A micro servo tilts a drone's camera through a pair of toothed sectors. This piece is the one on the servo; 500 are needed a year.

Measure x outward along the servo's axis. The servo's case ends at x = 3.5. Its metal horn has a 7.5 mm hub from x = 5.5 to 9.5, and one arm, 4 mm wide and rounded, from x = 7.5 to 9.5, with a tapped M2 hole at 6.5 mm radius. The output shaft is tapped M2 from x = 8.5 inward.

The camera's sector turns on a parallel axis 25 mm away, at x = 4.5 to 9.5: module 1, 25 teeth to the circle, 20 degrees. The ratio is 1:1 and the travel 90 degrees: 60 up and 30 down from level, where one of the camera's teeth stands on the line between the axes. The horn's spline can be set in steps of 14.4 degrees.

A fixed wall stands at x = 15.5 to 19.5, with a 7.5 mm hole on the axis. Peak torque is 0.2 N m.

Torque should not hang on one small screw, so the piece fits over the horn like a cap. A pocket follows hub and arm with 0.2 mm of play, inside a 1.4 mm wall, and turns with the arm. One M2 screw goes into the arm and one down the axis into the output shaft.

Sintered nylon suits pocket and teeth in one piece, and runs without grease. Nine teeth span 122 degrees for 90 of travel. They are centred on the horn's arm, half a tooth off the line between the axes, so that tooth meets gap. At 0.2 N m a tooth takes 16 N. At its tip, 2.25 mm above a root 1.66 mm thick and 5 mm wide, that bends the root with about 16 MPa, a third of the 48 MPa or so that sintered nylon bears.

The sector starts at x = 4.5, 1 mm off the servo's case. Above the horn lies a 2 mm web, and from it a 7 mm boss runs to x = 17, into the wall's hole. With 0.25 mm of play there, the wall backs the shaft up when the camera is knocked.

The part in OpenSCAD (millimetres):

```openscad
// Servo gear. Sits over the servo's splined horn, and is screwed to its arm and, through its hub, to the output shaft.

$fn = 96;
eps = 0.01;

M2_CLEAR = 2.4;
MODULE = 1;
TEETH = 25;
BACKLASH = 0.2;
GEAR_X = [4.5, 9.5];
GEAR_TOP = 17;
HORN_X = [5.5, 9.5];
HORN_HUB = 7.5;
HORN_ARM = 6.5;
HORN_W = 4;
HORN_T = 2;
HORN_TURN = 180 - 180 / TEETH;

pitch_r = MODULE * TEETH / 2;
pressure = 20;
base_r = pitch_r * cos(pressure);
root_r = pitch_r - 1.25 * MODULE;
tip_r = pitch_r + MODULE;

function polar(r, degrees) = r * [cos(degrees), sin(degrees)];

function involute(a) = tan(a) * 180 / PI - a;

function half_tooth(r) =
    (PI * MODULE - BACKLASH) / 4 / pitch_r * 180 / PI
    + involute(pressure) - involute(acos(min(base_r / r, 1)));

// Points on the arc from a through b to c, for arcs under half a turn.
function arc(a, b, c, steps = 8) =
    let (
        p = b - a,
        q = c - a,
        d = 2 * (p.x * q.y - p.y * q.x),
        centre = a + [q.y * (p * p) - p.y * (q * q), p.x * (q * q) - q.x * (p * p)] / d,
        u = a - centre,
        v = c - centre,
        start = atan2(u.y, u.x),
        sweep = atan2(u.x * v.y - u.y * v.x, u * v)
    )
    [for (i = [0 : steps]) centre + polar(norm(u), start + sweep * i / steps)];

function tooth(mid) =
    let (
        rise = [for (r = [root_r, base_r, pitch_r, tip_r]) polar(r, mid - half_tooth(r))],
        fall = [for (r = [root_r, base_r, pitch_r, tip_r]) polar(r, mid + half_tooth(r))]
    )
    concat([rise[0]], arc(rise[1], rise[2], rise[3]),
           arc(fall[3], fall[2], fall[1]), [fall[0]]);

// Involute teeth, centred on a direction, on a fan from the axis.
module sector(count, toward) {
    polygon([
        [0, 0],
        for (k = [0 : count - 1])
            each tooth(toward + (k - (count - 1) / 2) * 360 / TEETH)
    ]);
}

HORN_HOLE = polar(HORN_ARM, HORN_TURN);

module horn_outline(play = 0) {
    circle(HORN_HUB / 2 + play);
    hull()
        for (p = [[0, 0], HORN_HOLE])
            translate(p) circle(HORN_W / 2 + play);
}

web = HORN_X[1] + HORN_T;

module gear() {
    difference() {
        translate([0, 0, GEAR_X[0]]) {
            linear_extrude(GEAR_X[1] - GEAR_X[0]) sector(9, HORN_TURN);
            linear_extrude(web - GEAR_X[0]) horn_outline(1.6);
            cylinder(r = 3.5, h = GEAR_TOP - GEAR_X[0]);
        }
        translate([0, 0, GEAR_X[0] - eps]) {
            linear_extrude(HORN_X[1] - GEAR_X[0] + eps) horn_outline(0.2);
            for (p = [[0, 0], HORN_HOLE])
                translate(p) cylinder(d = M2_CLEAR, h = GEAR_TOP - GEAR_X[0] + 2 * eps);
        }
    }
}

rotate([90, 0, 90]) gear();
```
